Floor of the front battery bay under a drone. Coordinates in mm from the aircraft's middle, x forward, y left, z from the floor's underside.

A 3.5 kg pack in its cradle rests on it between x 207 and 269, and slides out to the left. At full lift without cargo, 600 N on 22 kg, that is 95 N. Two 20 mm straps pass round pack and floor at y ±73.

The right wall's inner face is at y -111, with M3 screws at x 212, 235, 258, z 12. The left frame's inner face is at y 107, with M3 at x 212 and 258, z -10. An 18 mm leg tube runs across below at x 232, z -13, bends down towards the left frame and passes out through it. Its clamps bolt up with M4 at (217, ±45) and (247, ±45). A sensor bracket sits in front against x 276, with M3 at y ±40, z 12.

100 a year, outdoors.

Everything bolts to flat faces at right angles, so this is a bent sheet: 2 mm 5052-H32, laser cut, with 2 mm inside radii.

The right flange turns up 20 mm to meet the wall. The left one turns down, so no edge stands in the pack's way as it slides out. A 22 mm notch in that flange lets the 18 mm leg tube through.

The front tab for the sensor bracket turns up and is 110 mm wide. It ends at y ±55, short of the straps, which start at y ±63. Where it leaves the floor, 3 mm radii at both sides keep the bend from tearing.

Once the cradle and walls are on, nobody can hold a nut inside. All holes are therefore sized for clinch nuts: 5.4 mm for the M4 leg clamps, 4.2 mm for the M3 screws.

The part in build123d (millimetres):

```python
"""Bay tray."""

from build123d import *

CLINCH = {3: (4.2, 6.3, 1.5), 4: (5.4, 7.9, 2)}  # hole, body, height
SHEET, BEND_R = 2, 2
RAIL_W = 20
RAIL_Y = 97
SIDE_Y = RAIL_Y + RAIL_W / 2
STRUT_X = 232
CLAMP_Y = 45
CLAMP_BOLT = 15
TRAY_Z, TRAY_X, TRAY_FLANGE, TRAY_SCREW_X, TRAY_SCREW_Z = 138, (207, 269), 20, (212, 235, 258), 150
TAB_X, TAB_W, TAB_SCREW_Y = 274, 110, 40
HANGER_T = 4
GATE_SCREW_Z = 128
STRUT_NOTCH = (22, 132)
BATTERY_T = TRAY_X[1] - TRAY_X[0]
DOWN = (Align.CENTER, Align.CENTER, Align.MAX)
SIGNS = (1, -1)


def four(x, y):
    return [(sx * x, sy * y) for sx in SIGNS for sy in SIGNS]


def facing(point, way):
    """The place of a screw, nut or hole whose own z points along way."""
    return Plane(origin=point, z_dir=way).location


def outline(points, radius=0):
    """A polygon with rounded corners; a point may carry a radius of its own as a third number."""
    with BuildSketch(mode=Mode.PRIVATE) as shape:
        with BuildLine():
            Polyline([p[:2] for p in points], close=True)
        make_face()
        for p in points:
            if r := p[2] if len(p) > 2 else radius:
                fillet(shape.vertices().sort_by_distance((*p[:2], 0))[0], r)
    face = shape.sketch.face()
    return face if face.normal_at().Z > 0 else -face


def drill(places, d, depth):
    """Flat-bottomed holes that start at each place and run against its z."""
    with Locations(*places):
        Cylinder(d / 2, depth, align=DOWN, mode=Mode.SUBTRACT)


def punch(spots, d):
    with Locations(*spots):
        Circle(d / 2, mode=Mode.SUBTRACT)


PLATE_Y = SIDE_Y + HANGER_T
GATE_SCREW_X, GATE_FOOT = TRAY_SCREW_X[::2], TRAY_Z + SHEET - TRAY_FLANGE


def flange(start, face, high, sheet=SHEET, radius=BEND_R):
    """The section of a sheet that lies on zero from start and turns up, with its outer face at face."""
    return outline([(start, 0), (face, 0, radius + sheet), (face, high), (face - sheet, high), (face - sheet, sheet, radius), (start, sheet)])


CLAMP_BOLTS = [(STRUT_X + x, y) for x, y in four(CLAMP_BOLT, CLAMP_Y)]
gate = 1

root, outer, edge = TAB_X - BEND_R - TRAY_X[1], BEND_R + SHEET, SIDE_Y - SHEET
section = [(-PLATE_Y, TRAY_FLANGE, 0), (-PLATE_Y, 0, outer), (edge, 0, BEND_R), (edge, GATE_FOOT - TRAY_Z, 0), (SIDE_Y, GATE_FOOT - TRAY_Z, 0), (SIDE_Y, SHEET, outer), (SHEET - PLATE_Y, SHEET, BEND_R), (SHEET - PLATE_Y, TRAY_FLANGE, 0)]
with BuildPart() as tray:
    with BuildSketch(Plane.YZ.offset(TRAY_X[0])):
        add(outline([(gate * y, z, r) for y, z, r in section]))
    extrude(amount=BATTERY_T)
    with BuildSketch(Plane.XZ):
        add(flange(TRAY_X[1], TAB_X + SHEET, TRAY_FLANGE))
    extrude(amount=TAB_W / 2, both=True)
    with BuildSketch():  # the tab's root is rounded
        with Locations((TRAY_X[1], 0)):
            Rectangle(root, TAB_W + 2 * root, align=(Align.MIN, Align.CENTER))
        punch([(TRAY_X[1] + root, s * (TAB_W / 2 + root)) for s in SIGNS], 2 * root)
    extrude(amount=SHEET)
    with BuildSketch(Pos(STRUT_X, gate * SIDE_Y, SHEET)):
        RectangleRounded(STRUT_NOTCH[0], 2 * (outer + 3), 2)
    extrude(amount=-TRAY_FLANGE, mode=Mode.SUBTRACT)
    drill([Pos(x, y, SHEET) for x, y in CLAMP_BOLTS], CLINCH[4][0], SHEET)
    drill([facing((x, -gate * PLATE_Y, TRAY_SCREW_Z - TRAY_Z), (0, -gate, 0)) for x in TRAY_SCREW_X], CLINCH[3][0], SHEET)
    drill([facing((x, gate * SIDE_Y, GATE_SCREW_Z - TRAY_Z), (0, gate, 0)) for x in GATE_SCREW_X], CLINCH[3][0], SHEET)
    drill([facing((TAB_X + SHEET, s * TAB_SCREW_Y, TRAY_SCREW_Z - TRAY_Z), (1, 0, 0)) for s in SIGNS], CLINCH[3][0], SHEET)

result = tray.part
```
